Cross member under the sheet floor of a cargo bed.

- It fits between two edge rails whose inner faces are 740 mm apart. The rails are 40 mm high.
- The floor sheet lies on top, level with the rails' tops.
- The widest strip of floor that one member supports is 290 mm. With 660 kg spread over 1,800 mm of bed, that puts 1.04 kN on it.
- At one of the five places, two ribs from the bed's hinge also press on it, each with up to 2.2 kN, 60 mm from its ends.
- Its underside must not hang below the rails, because the bed comes down close to the frame.
- The bed is tipped, so weight matters.
- It is exposed to water from below.
- Five per bed and 1,000 a year, made by a small shop.

With 1.04 kN spread over 740 mm, and the ends taken as free to turn, the member bends by 1,040 × 740 / 8 = 96 N m. Where the hinge's ribs press, they add 2,200 × 60 = 132 N m. The rails allow it 40 mm of height. A 20 × 40 × 1.5 mm box tube on edge has a section modulus of about 1,630 mm³, so the stress is 59 MPa, or 140 MPa with the ribs, in S235. That leaves a reserve for a stone or a log that lands on one member.

A folded channel could be lighter, but it would twist under a load beside its web and would collect dirt. A closed tube does neither, and its flat top gives the floor a 14 mm strip for the stitch welds.

It is sawn square to 740 mm. The rails close both ends once they are welded all round, so it needs no caps. There are no holes to drill, which matters with a thousand to cut each year.

The part in CadQuery (millimetres):

```python
"""Bearer."""

import cadquery as cq

BED_W = 780  # over both edge rails
EDGE_W = 40
EDGE_T = 20
BED_WALL = 1.5
BEARER_L = BED_W - 2 * EDGE_T

bore = (
    cq.Workplane("XY")
    .box(BEARER_L, EDGE_T - 2 * BED_WALL, EDGE_W - 2 * BED_WALL)
    .edges("|X")
    .fillet(BED_WALL)
)

result = (
    cq.Workplane("XY")
    .box(BEARER_L, EDGE_T, EDGE_W)
    .edges("|X")
    .fillet(2 * BED_WALL)
    .cut(bore)
)
```
